On the knuckle shaft of a prosthetic hand, the index finger's hub must be kept at its distance from the frame's side plate. The shaft is 4.96 mm across. Taking the plate's inner face as zero, the hub begins at 2.75 mm.

The hub reaches at least 4.6 mm from the shaft's axis and has a 7 mm bronze bush set slightly below its face. It swings 40° and must stay free. Finger roots sweep round the shaft at 6.1 mm from its axis. The only load is a sideways push on the finger, with no grip force. The place is dry, beneath a glove. One per hand makes 200 a year, and weight counts.

A plain ring does this, turned from 6061 and anodised; with only side pushes to carry, anything heavier is wasted.

Its length is 2.55 mm in the 2.75 mm gap. The remaining 0.2 mm keeps the finger free to swing while it can hardly wander.

The outside is 9.2 mm, so the ring stays within the hub's face. The bush lies below the hub's face, so the ring has to bear on the metal outside 7 mm, and this gives it 0.9 mm all round inside the broken edge. It also stays 1.5 mm inside the sweep of the finger roots.

The bore is 5.1 mm, loose on the shaft, because the ring locates nothing radially. All edges are broken by 0.2 mm.

The model, in CadQuery:

```python
"""End spacer."""

import cadquery as cq

END_PLAY = 0.1
RIGHT_X = 23.5
FINGERS = {"little": (-39, 29), "ring": (-22, 41), "middle": (-4.5, 47), "index": (18.5, 47)}
SHAFT_D = 5
LUG_W = 4.5
SLEEVE_D = 9.2
LUG_XS = {name: (x - LUG_W / 2, x + LUG_W / 2) for name, (x, _) in FINGERS.items()}


def between(left, right):
    return right - left - 2 * END_PLAY


END_SPACER_L = between(LUG_XS["index"][1], RIGHT_X)
LOOSE_BORE = SHAFT_D + 0.1
outside = SLEEVE_D
bore = LOOSE_BORE
length = END_SPACER_L
edge = 0.2

result = (
    cq.Workplane("XY")
    .circle(outside / 2)
    .circle(bore / 2)
    .extrude(length)
    .faces("<Z or >Z")
    .edges()
    .chamfer(edge)
)
```
